Camera rails hang below a drone's frame plate, each on two brackets 48 mm apart. Design the bracket.
- Datum: rail axis. The plate's underside is 33 mm above it.
- Two 2.9 mm tapping screws come down through the 2 mm plate, 18 mm apart across the rail, 9.5 mm long.
- A rubber bush sits round the rail: 16 mm seat, 10 mm between its flanges.
- Each rail carries 0.75 kg, centred up to 66 mm ahead of its front bracket. In a 2 g landing that pulls the front bracket down with 35 N and pushes the rear one up with 20 N.
- Both positions use the same piece.
- 12,000 a year, outdoors, with vibration from the rotors.

The load is small, 35 N at worst, so stiffness and a cheap mould matter more than strength. I lay the bracket flat in the mould, parted across its middle, in glass-filled nylon. One slide forms both screw holes.

The ring is 22 mm outside round the 16 mm seat, so 3 mm thick, and 10 mm wide to fit between the bush's flanges. The seat opens slightly from the middle toward both faces, which is the draft. The soft bush takes that up.

From the ring a web 2.6 mm thick widens toward the plate, with a rib up its middle against fore-and-aft bending. It ends in a foot 27 mm wide. The screw holes are 2.3 mm and 9 mm deep. The screws reach 7.5 mm into them, so they never touch bottom. Front and rear can share the piece because it is the same from both sides.

The part in CadQuery (millimetres):

```python
"""Rail hanger, lying flat as in the mould. The origin is on the rail axis, midway through the bracket; y points up to the plate, z along the rail."""

import cadquery as cq

ARM_Z = 414  # arm axes above the floor
PLATE_T, DECK = 2, 30  # frame plates and the room between them
LOWER_Z = ARM_Z - DECK / 2 - PLATE_T
DRAFT = 1
TAP_PILOT = 2.3
RAIL_Z = 364
HANGER_W = 10
HANGER_D = 22
HANGER_BORE = 16
HANGER_PITCH = 18


def boss(d, depth, draft=DRAFT):
    """A drafted round, d across at z = 0, that narrows toward both ends; a negative draft widens it."""
    return cq.Workplane("XY").circle(d / 2).extrude(depth, both=True, taper=draft)


def block(x0, x1, y0, y1, depth, draft=DRAFT):
    """A drafted block that narrows from z = 0 toward both ends."""
    return (
        cq.Workplane("XY")
        .center((x0 + x1) / 2, (y0 + y1) / 2)
        .rect(x1 - x0, y1 - y0)
        .extrude(depth, both=True, taper=draft)
    )


HANGER_TOP = LOWER_Z - RAIL_Z


def hanger_pilots():
    return (
        cq.Workplane("XZ", origin=(0, HANGER_TOP, 0))
        .pushPoints([(HANGER_PITCH / 2, 0), (-HANGER_PITCH / 2, 0)])
        .circle(TAP_PILOT / 2)
        .extrude(9)
    )


half, x = HANGER_W / 2, HANGER_PITCH / 2
web = (
    cq.Workplane("XY")
    .polyline([(-8, 4), (8, 4), (x + 1, HANGER_TOP - 2), (-x - 1, HANGER_TOP - 2)])
    .close()
    .extrude(1.3, both=True)
)

hanger = boss(HANGER_D, half).union(web)
hanger = hanger.union(block(-x - 4.5, x + 4.5, HANGER_TOP - 2.5, HANGER_TOP, half, 0.5))
for at in (x, -x):
    hanger = hanger.union(block(at - 3, at + 3, HANGER_TOP - 11, HANGER_TOP - 1, 3))
hanger = hanger.union(block(-1.2, 1.2, HANGER_D / 2 - 2, HANGER_TOP - 1, half - 0.5))
hanger = hanger.cut(boss(HANGER_BORE, half, -DRAFT)).cut(hanger_pilots())

result = hanger
```
